Four a year are needed of the piece that joins a humanoid's ankle to its foot; all positions here are from the point where the two ankle axes cross. Below it, at 99 mm, lies a six-axis force sensor 104 mm across with four M6 threads on a 68 mm circle, at 45° to the foot's length; upright plates bolt on 52 mm ahead and 66.5 mm behind, each with four M5 screws at 9 and 27 mm either side, 88.5 mm below the crossing, and with two pins at that height, 4 mm ones at 18 mm either side in front and 6 mm ones at 40 mm behind. The rear plate brings in the roll drive's 335 N m peak, the robot's 1,040 N can stand on one foot, and the moving parts above reach down to 68 mm.

The bridge is a plain block, 96 × 118.5 × 21 mm, milled from 7075-T6. Its ends are the faces that the two plates bolt against.

The roll torque enters at the rear through two pins 80 mm apart: 335 / 0.08 = 4.2 kN each, which is 148 MPa in the round 6 mm pin and 210 MPa in the diamond one, whose head has only 20 mm² at the joint; hardened steel bears both. With 21 mm of thickness there are 7.5 mm of metal above and below each pin.

The sensor's M6 screws go in from above. Their heads are sunk, so nothing stands up toward the moving ankle, and 12 mm remain under each head. The top lies at 78 mm, 10 mm clear of what swings over it.

A pocket 50 mm across and 13 mm deep in the middle takes out 72 g and leaves an 8 mm floor. It stays 3.6 mm away from the screws' counterbores.

CAD program (OpenSCAD, mm):

```openscad
// Ankle bridge, drawn upside down: the origin is where the two ankle axes cross, z points down to the foot, and -y is the front.

$fn = 96;
eps = 0.01;

// Leg drive
HEAD_ROOM = 1.5;  // from the hub's face to the heads of the ring's screws, which the next link turns past
RING_SCREW = 4;
Z_RING = HEAD_ROOM + RING_SCREW;

TONGUE_Y = 61;
TONGUE_DISC = 8;
PLATE_T = 10;
DRIVE_SEAT = 2;  // a drive that is mounted by its bearing ring stands this deep in its plate
REAR_Y = TONGUE_Y + TONGUE_DISC + Z_RING + DRIVE_SEAT - PLATE_T;  // inner faces of a bracket's plates
FRONT_Y = -52;

// the plate that joins them
BRACKET_Z = 78;
BRACKET_T = 21;
BRACKET_W = 96;
BRACKET_R = 4;
EDGE_Z = BRACKET_Z + BRACKET_T / 2;
RECESS_D = 50;
RECESS_DEPTH = 13;

// M5 screws in the front and rear edges
EDGE_SCREW = 5;
EDGE_PITCH = 0.8;
EDGE_SCREW_L = 16;
EDGE_GRIP = 5;
EDGE_SCREW_X = [-27, -9, 9, 27];

DOWEL_L = 16;
FRONT_DOWEL = 4;  // they line the front bearing up with the drive's
FRONT_DOWEL_RISE = 7;
FRONT_DOWEL_X = [-18, 18];
REAR_DOWEL = 6;  // they take the roll drive's torque
REAR_DOWEL_RISE = 8;
REAR_DOWEL_X = [-40, 40];

// M6 screws of the sensor's top
SENSOR_PCD = 68;
SENSOR_GRIP = 12;
SENSOR_CLEAR = 6.6;
SENSOR_COUNTERBORE = 10.8;

// Places holes in the front edge, their z axis pointing into the plate.
module front(xs) {
    for (x = xs) translate([x, FRONT_Y, EDGE_Z]) rotate([-90, 0, 0]) children();
}

// Places holes in the rear edge, their z axis pointing into the plate.
module rear(xs) {
    for (x = xs) translate([x, REAR_Y, EDGE_Z]) rotate([90, 0, 0]) children();
}

// A blind tapped hole, with the tap drill's run-out under the thread.
module tap(d, pitch, length, grip) {
    end = length - grip + 1.6 * pitch;
    translate([0, 0, -1]) {
        cylinder(d = d, h = end + 1);
        cylinder(d = d - pitch, h = end + 2 * pitch + 1);
    }
}

// A blind reamed hole that a pin is pressed into; the pin stands rise out of it.
module ream(d, rise) {
    end = DOWEL_L - rise + 0.5;
    translate([0, 0, -1]) {
        cylinder(d = d, h = end + 1);
        cylinder(d = d - 0.2, h = end + 0.6 + 1);
    }
}

module bracket_bridge() {
    difference() {
        translate([0, 0, BRACKET_Z])
            linear_extrude(BRACKET_T)
                offset(r = BRACKET_R)
                    translate([-BRACKET_W / 2 + BRACKET_R, FRONT_Y + BRACKET_R])
                        square([BRACKET_W - 2 * BRACKET_R, REAR_Y - FRONT_Y - 2 * BRACKET_R]);

        translate([0, 0, BRACKET_Z - eps])
            cylinder(d = RECESS_D, h = RECESS_DEPTH + eps);

        front(EDGE_SCREW_X) tap(EDGE_SCREW, EDGE_PITCH, EDGE_SCREW_L, EDGE_GRIP);
        rear(EDGE_SCREW_X) tap(EDGE_SCREW, EDGE_PITCH, EDGE_SCREW_L, EDGE_GRIP);
        front(FRONT_DOWEL_X) ream(FRONT_DOWEL, FRONT_DOWEL_RISE);
        rear(REAR_DOWEL_X) ream(REAR_DOWEL, REAR_DOWEL_RISE);
    }
}

// Clearance holes, counterbored from below.
module sensor_top_screws() {
    for (a = [45 : 90 : 315])
        rotate([0, 0, a]) translate([SENSOR_PCD / 2, 0, BRACKET_Z - 1]) {
            cylinder(d = SENSOR_CLEAR, h = BRACKET_T + 2);
            cylinder(d = SENSOR_COUNTERBORE, h = BRACKET_T - SENSOR_GRIP + 1);
        }
}

difference() {
    bracket_bridge();
    sensor_top_screws();
}
```
